Design jaw number 1 of a four-jaw self-centring chuck. It grips bar of 4 to 90 mm at its inner end, and rings in bores of 60 to 180 mm.

Datum: spindle axis and chuck face, with the jaw set for 28 mm bar. The slot is 25 wide. From 5.5 to 15.5 below the face, ribs narrow it to 15; below them it is 26 wide, down to 28. A spiral of 9 mm pitch drives the jaw. Its coil is 4.4 wide, with its top 20.45 and its groove floor 25.45 below the face. In this position the coil's centre crosses the slot at radii 43, 52, 61 and 70; over the full travel it runs from 43 to 76.75. With the jaw set for 28 mm bar, its end must stay inside the 100 mm rim radius; opened for 90 mm bar, it stands 30 mm beyond the rim.

Three neighbours at 90° close to the centre with it. Jaws 2 to 4 meet the spiral 2.25 mm further out each time, so let the teeth shift by number. Grip is 9.25 kN, in coolant and chips. 3,000 a year.

Hard gripping faces and teeth on a tough core call for case-hardened 20MnCr5. A forging gives the stepped form, and one forging suits all four numbers because only the teeth move.

The nose is 3.4 mm wide with 45° bevels, so four jaws close far enough for 4 mm bar. Outward risers at 37 and 71 mm radius hold rings. The ground seats at their feet stand 0.8 mm above the treads, so rings rest on a small true face. Undercuts clear the corners.

The body is 24.96 mm wide and the guide grooves 10.04 mm high, for 0.04 mm play.

Eight teeth, 4.35 mm thick, run in the 4.6 mm spiral groove. Their round flank has a 40 mm radius, tighter than the innermost coil. The hollow flank has 80 mm, flatter than the outermost. Neither digs in at its edges. If only two full-width teeth bear, bending at their root is about 190 MPa.

The part in build123d (millimetres):

```python
"""Jaw 1."""

from math import cos, pi, radians, sqrt
from build123d import *

BODY_D = 200
JAWS = 4
SLOT_W = 25
FOOT_SLOT_W = 26
RIB_TOP = -5.5
RIB_BOTTOM = -15.5
PLAY = 0.04  # running fits: taken off the jaw's width, added to the height of its guide grooves
NOSE_R, NOSE_W, JAW_W, NECK_W, JAW_CHAMFER = 14, 3.4, SLOT_W - PLAY, 14, 0.6
NOSE_EDGE = sqrt(NOSE_R**2 - (NOSE_W / 2) ** 2)  # where the hollow of the nose meets its bevels
JAW_TOP, JAW_FOOT, JAW_BOTTOM = 29, -20, -25
LEVELS = [(37, JAW_TOP), (55, 17), (71, 16.2), (89, 4), (99, 3.2)]  # radius, height: top, seat, tread, seat, tread
RISERS = [(r, top, foot) for (r, top), (_, foot) in zip(LEVELS[::2], LEVELS[1::2])]
GRIP_GROOVE, GRIP_GROOVE_DOWN = 1.5, 5.5  # a vee with one flat side
UNDERCUT_W, UNDERCUT_DEPTH, UNDERCUT_TILT = 4, 0.8, 55
SERRATIONS, SERRATION_PITCH, SERRATION_DEPTH = 11, 4, 1.2
PITCH = 9
COIL_START = 43
TEETH, TOOTH_W, FIRST_TOOTH = 8, 4.35, COIL_START - 2.5 * PITCH
TOOTH_ROUND_R, TOOTH_HOLLOW_R = 40, 80  # clear the innermost and the outermost coil
TOOTH_SKEW = PITCH / (2 * pi)  # sets the teeth to the lead angle
SERRATIONS_AT = [JAW_TOP - SERRATION_PITCH * (i + 1) for i in range(SERRATIONS)]


def tooth_places(number):
    """Each jaw's teeth lie a quarter pitch further out than those of the jaw before."""
    return [FIRST_TOOTH + PITCH * (i + (number - 1) / JAWS) for i in range(TEETH)]


def undercut(r, foot):
    """The slanted floor of the undercut at a riser's foot, and the three points of its arc on that floor."""
    corner = sqrt(r**2 - (SLOT_W / 2) ** 2)
    floor = Plane(Location((corner, 0, foot), (0, UNDERCUT_TILT, 0))).offset(-UNDERCUT_DEPTH)
    reach = SLOT_W / 2 + UNDERCUT_W
    return floor, [((sqrt(r**2 - y**2) - corner) * cos(radians(UNDERCUT_TILT)), y) for y in (-reach, 0, reach)]


number = 1

shoulder, end = NOSE_EDGE + (JAW_W - NOSE_W) / 2, BODY_D / 2
with BuildSketch() as plan:
    Polygon((NOSE_EDGE, -NOSE_W / 2), (shoulder, -JAW_W / 2), (end, -JAW_W / 2),
            (end, JAW_W / 2), (shoulder, JAW_W / 2), (NOSE_EDGE, NOSE_W / 2), align=None)
with BuildPart() as jaw:
    for r, height in LEVELS:
        with BuildPart() as level:
            with BuildSketch(Plane.XY.offset(JAW_FOOT)):
                add(plan.sketch)
                Circle(r, mode=Mode.INTERSECT)
            extrude(amount=height - JAW_FOOT)
            chamfer(level.edges().group_by(Axis.Z)[-1], JAW_CHAMFER)
    for r, top, foot in RISERS:
        z = top - GRIP_GROOVE_DOWN
        with BuildSketch(Plane.YZ):
            Polygon((r - GRIP_GROOVE, z), (r + 1, z), (r + 1, z + GRIP_GROOVE + 1), align=None)
        revolve(axis=Axis.Z, mode=Mode.SUBTRACT)
        floor, points = undercut(r, foot)
        with BuildSketch(floor):
            SlotArc(Edge.make_three_point_arc(*points), UNDERCUT_W)
        extrude(amount=top - foot, mode=Mode.SUBTRACT)
    Cylinder(NOSE_R, 2 * JAW_TOP, mode=Mode.SUBTRACT)  # the noses are ground as one bore
    with BuildSketch(Plane.XZ):  # serrations of the nose
        with Locations(*[(NOSE_R, z) for z in SERRATIONS_AT]):
            RegularPolygon(SERRATION_DEPTH, 4)
    extrude(amount=JAW_W, both=True, mode=Mode.SUBTRACT)
    with BuildSketch(Plane.YZ):  # guide grooves
        with Locations((0, (RIB_TOP + RIB_BOTTOM) / 2)):
            Rectangle(FOOT_SLOT_W, RIB_TOP - RIB_BOTTOM + PLAY)
            Rectangle(NECK_W, SLOT_W, mode=Mode.SUBTRACT)
    extrude(amount=end, mode=Mode.SUBTRACT)
    for x in tooth_places(number):  # crescent teeth
        with BuildSketch(Plane.XY.offset(JAW_BOTTOM)):
            add(plan.sketch)
            with Locations((x + TOOTH_W / 2 - TOOTH_ROUND_R, TOOTH_SKEW)):
                Circle(TOOTH_ROUND_R, mode=Mode.INTERSECT)
            with Locations((x - TOOTH_W / 2 - TOOTH_HOLLOW_R, TOOTH_SKEW)):
                Circle(TOOTH_HOLLOW_R, mode=Mode.SUBTRACT)
        extrude(amount=JAW_FOOT - JAW_BOTTOM)

result = jaw.part
```
